A robot charges at a dock whose two sprung pads press on two contacts in a plastic pocket. Please design the contact, 1,000 a year.

Heights are from the pad's centre. The pocket is 48 mm high, 24 mm to either side of that centre, with a flat floor. In the floor, each contact has two blind bosses for ST2.9 screws, 14 mm above and 14 mm below. The pads slide across the whole face as the robot docks, and must not touch the screws. The two contacts are 36 mm apart, centre to centre, and need a safe gap between them.

Each contact passes out through a slot in the pocket's lower wall, 20.6 mm wide and 3.4 mm deep above the floor. Outside, at 40 mm below the centre, it takes a cable's M5 ring terminal, where there's 18 mm of width. Current is 20 A at 48 V, for hours, in dry air.

Twenty amps is little for solid copper, so the pads and the screws set the size. The bar is 3 mm thick and 20 mm wide, the most that slides through the slot, and leaves 16 mm between the two contacts.

It's laser-cut from sheet, countersunk, and nickel plated, since bare copper would tarnish under the pads. The two screw holes are sunk to 7.1 mm. An ST2.9 head measures 5.5 mm over its blunt rim, but its cone would run out to 6.3 mm at the top, so in a 6.3 mm sink a full-size head would come flush with the face and the pads would rub on it. Sinks of 7.1 mm put the heads 0.4 mm under the face. They are 1.85 mm deep, and the 3 mm thickness leaves 1.15 mm of metal below them.

The bar is 68 mm long, from 21 mm above the centre to 47 mm below. Its last 14 mm narrow to 16 mm for the room outside, with a 5.5 mm hole for the terminal's screw. There the copper is thinnest: (16 - 5.5) × 3 = 31.5 mm², or 0.6 A/mm², so it stays cool. The outer corners are rounded.

The model, in CadQuery:

```python
"""Charging contact."""

import cadquery as cq

PORT_POCKET = (90, 48, 4)
CONTACT_W = 20
CONTACT_L = 68
CONTACT_T = 3
CONTACT_SCREWS, CONTACT_LUG, TAIL_W, TAIL_L = (14, -14), -40, 16, 14  # the tail takes a ring terminal
CONTACT_HEAD = 6.3  # the head's cone, run out to a sharp edge; its blunt rim measures 5.5
CONTACT_SUNK = 0.4
CLEAR = {3: 3.4, 4: 4.5, 5: 5.5, 6: 6.6, 8: 9}
CONTACT_HOLES, CONTACT_SINK = [(0, y) for y in CONTACT_SCREWS], CONTACT_HEAD + 2 * CONTACT_SUNK

contact_end = PORT_POCKET[1] / 2 - 3
tail = (
    cq.Workplane("XY", origin=(0, contact_end - CONTACT_L / 2, 0))
    .box(TAIL_W, CONTACT_L, CONTACT_T, centered=(True, True, False))
    .edges("|Z")
    .fillet(3)
)
contact = (
    cq.Workplane("XY", origin=(0, contact_end - (CONTACT_L - TAIL_L) / 2, 0))
    .box(CONTACT_W, CONTACT_L - TAIL_L, CONTACT_T, centered=(True, True, False))
    .edges("|Z")
    .fillet(3)
    .union(tail)
    .faces(">Z")
    .workplane(origin=(0, 0, CONTACT_T))
    .pushPoints([(0, CONTACT_LUG)])
    .hole(CLEAR[5])
    .faces(">Z")
    .workplane(origin=(0, 0, CONTACT_T))
    .pushPoints(CONTACT_HOLES)
    .cskHole(CLEAR[3], CONTACT_SINK, 90)
)

result = contact
```
